Two beech bars, each 20 mm wide and 15 deep, cross at 80.5° under a chair seat with their undersides level. They are halved into each other, so only 7.5 mm of each runs through the crossing, yet each may have to carry 25 N·m there. Design a stiffener for the underside, which is flat for 83 mm from the crossing along every arm; hands and knees may touch it, and 3,000 are needed a year.

Both bars need help at the same spot, so one cross serves both. In solid wood one pair of arms would have its grain running across and would snap; plywood has grain both ways. It is routed from 6 mm sheet and painted, except on its glued face.

With it, the lower bar has 7.5 + 6 = 13.5 mm running through. Only about half of the plywood's grain runs along the arm, so it counts as 10 mm wide under the bar's 20. With the lower edges rounded, the neutral axis lies 7.85 mm above the underside and the second moment is about 2,790 mm⁴. That gives 25,000 × 5.65/2,790 = 51 MPa in the beech and 25,000 × 7.85/2,790 = 70 in the plywood's lengthwise veneers, where the bar alone would see 133.

The arms are as wide as the bars and 160 mm from tip to tip, which keeps them on the flat and gives about 70 mm of glue beyond the notch on each side. Over the last 22 mm each arm ramps down to 1 mm, so there is hardly a step to catch a hand. Left square, the lower edges would meet hands and knees with a sharp corner 6 mm below the bars, so they have a 2 mm radius. It runs out on the ramps, 13 mm from the tips, where the arms are 4 mm thick. The ramps cut into it from their start, so all along them the edges are rounded with sandpaper before painting, to about 1 mm and at the tips to half that. The inner corners have a 3 mm radius, which a router bit can cut.

The model, in FreeCAD:

```python
"""Arch crown. It hangs under both arches from z = 0, and each arm runs out in a ramp."""

import FreeCAD as App
import Part
from FreeCAD import Vector
from math import atan2, cos, degrees, radians, sin

POST_FOOT, POST_KNEE = Vector(-188, 135, 0), Vector(42, -25, 395)
LEG_CIRCLE, LEG_ANGLE = 162, 45
ARCH_W = 20
ARCH_SCREW_Z = (256, 233)
CROWN_T, CROWN_L, CROWN_CORNER = 6, 160, 3  # the bender takes only even bar, so the swell of both crowns is glued on as one cross
CROWN_RAMP, CROWN_LAND = 22, 1
CROWN_ROUND = 2  # for hands and knees; where the ramps cut into it, the edges are sanded round before painting
LEFT, RIGHT = 1, -1


def sided(v, side):
    return Vector(v.x, side * v.y, v.z)


def post_axis(z):
    """The middle of the left post at a height below its knee."""
    return POST_FOOT + POST_KNEE * (z / POST_KNEE.z)


LEG_SOCKET = Vector(cos(radians(LEG_ANGLE)), sin(radians(LEG_ANGLE)), 0) * LEG_CIRCLE
ARCH_GRIP_Z = sum(ARCH_SCREW_Z) / 2
ARCH_ON_POST = sided(post_axis(ARCH_GRIP_Z), RIGHT)
DIAGONAL = LEG_SOCKET - ARCH_ON_POST
CROSSING_ANGLE = 2 * degrees(atan2(DIAGONAL.y, DIAGONAL.x))


def crown_bar(side):
    r = ARCH_W / 2
    x = CROWN_L / 2 - r
    z = -CROWN_T
    outline = Part.Wire([
        Part.LineSegment(Vector(-x, -r, z), Vector(x, -r, z)).toShape(),
        Part.Arc(Vector(x, -r, z), Vector(x + r, 0, z), Vector(x, r, z)).toShape(),
        Part.LineSegment(Vector(x, r, z), Vector(-x, r, z)).toShape(),
        Part.Arc(Vector(-x, r, z), Vector(-x - r, 0, z), Vector(-x, -r, z)).toShape(),
    ])
    bar = Part.Face(outline).extrude(Vector(0, 0, CROWN_T))
    return bar.rotated(Vector(0, 0, 0), Vector(0, 0, 1), side * CROSSING_ANGLE / 2)


def crown_arms():
    return [turn + side * CROSSING_ANGLE / 2 for turn in (0, 180) for side in (LEFT, RIGHT)]


# the four inner corners of the cross are rounded, and then all its lower edges
crown = crown_bar(LEFT).fuse(crown_bar(RIGHT)).removeSplitter()
inner_corners = [e for e in crown.Edges if e.CenterOfMass.Length < ARCH_W]
crown = crown.makeFillet(CROWN_CORNER, inner_corners)
underside = min(crown.Faces, key=lambda f: f.CenterOfMass.z)
crown = crown.makeFillet(CROWN_ROUND, underside.Edges)

# the cutter runs on past both ends of the ramp, so that it passes clean through the rounded edges
ramp = Part.Face(Part.makePolygon([
    Vector(CROWN_L / 2 - 2 * CROWN_RAMP, -ARCH_W, CROWN_LAND - 2 * CROWN_T),
    Vector(CROWN_L / 2 + CROWN_RAMP, -ARCH_W, CROWN_LAND - 2 * CROWN_T),
    Vector(CROWN_L / 2 + CROWN_RAMP, -ARCH_W, CROWN_T - 2 * CROWN_LAND),
    Vector(CROWN_L / 2 - 2 * CROWN_RAMP, -ARCH_W, CROWN_LAND - 2 * CROWN_T),
])).extrude(Vector(0, 2 * ARCH_W, 0))
for angle in crown_arms():
    crown = crown.cut(ramp.rotated(Vector(0, 0, 0), Vector(0, 0, 1), angle))

result = crown
Part.show(result)
```
